Below the plane of its arms, a camera drone's hull needs a skin that keeps out rain, grit and knocks; metal rings inside carry the flight loads. Taking the hull's centre in that plane as datum, the skin must meet an upper half whose edge is 362 mm across outside, with eight radial sockets of 42.2 mm outside diameter at 22.5° and every 45°. It fits round 38 mm sleeves in those sockets, whose threads begin to rise at 229.5 mm radius, and sits on a flat floor plate of 138 mm radius, whose top is 61.5 mm below the datum. Electronics, pillars and screws already stand on that plate, out to 126 mm radius, when the skin is lowered over it, and a frame of 164 mm radius reaches 21.5 mm below the datum; 200 are needed a year.

Knocks matter more than stiffness here, so the skin is polycarbonate, vacuum-formed and trimmed on a router. One simple tool suits 200 a year.

Forming asks for a shape without undercuts. The hull is widest at the seam and curves inward below it, and the half-round sockets open the same way, so the part lifts straight off. A 30 mm radius at the floor's edge and 18 mm blends round the sockets spare the sheet from sharp corners.

With a 2 mm wall the sockets are 38.2 mm inside, which leaves 0.1 mm for the bond round each sleeve. They end at 229 mm, just short of the rising thread.

The floor's outer face lies 61 mm down, half a millimetre above the plate, for a bonding tape. Its opening has 127 mm radius: that clears what stands on the plate by 1 mm, and leaves 11 mm of flange over the plate.

The part in build123d (millimetres):

```python
"""Lower shell."""

import functools
import math
from build123d import *

ARMS = 8
ARM_ANGLES = [22.5 + 45 * k for k in range(ARMS)]
WALL = 2
SHELL_R, SIDE_R, SHOULDER_R, CHINE_R = 181, 118, 5, 30
LAND_Z, BELLY_Z = 40, -61.5
SOCKET_D, SOCKET_END, SOCKET_BLEND = 42.2, 229, 18
HATCH_R, OPENING_R = 150, 127
TAPE_T = 0.5
UPRIGHT = (Align.CENTER, Align.CENTER, Align.MIN)


@functools.cache
def hull(inset, reach):
    """The body with its eight blended sockets, inset from the outer skin."""
    top, bottom = LAND_Z - inset, BELLY_Z + TAPE_T + inset
    side_at = lambda z: (SHELL_R - SIDE_R + math.sqrt((SIDE_R - inset) ** 2 - z * z), z)
    with BuildPart() as body:
        with BuildSketch(Plane.XZ) as half:
            with BuildLine():
                side = ThreePointArc(side_at(top), side_at(0), side_at(bottom))
                Polyline(side @ 1, (0, bottom), (0, top), side @ 0)
            make_face()
            fillet(half.vertices().group_by(Axis.Y)[-1].sort_by(Axis.X)[-1], SHOULDER_R - inset)
            fillet(half.vertices().group_by(Axis.Y)[0].sort_by(Axis.X)[-1], CHINE_R - inset)
        revolve(axis=Axis.Z)
        with PolarLocations(HATCH_R, ARMS, ARM_ANGLES[0]):
            Cylinder(SOCKET_D / 2 - inset, reach - HATCH_R, rotation=(90, 90, 0), align=UPRIGHT)
        fillet(body.edges().filter_by(GeomType.BSPLINE), SOCKET_BLEND + inset)
    return body.part


@functools.cache
def skin():
    with BuildPart() as shell:
        add(hull(0, SOCKET_END))
        add(hull(WALL, SOCKET_END + 6), mode=Mode.SUBTRACT)
    return shell.part


with BuildPart() as shell:
    add(skin())
    split(bisect_by=Plane.XY, keep=Keep.BOTTOM)
    with Locations((0, 0, BELLY_Z)):
        Cylinder(OPENING_R, 4 * WALL, mode=Mode.SUBTRACT)

result = shell.part
```
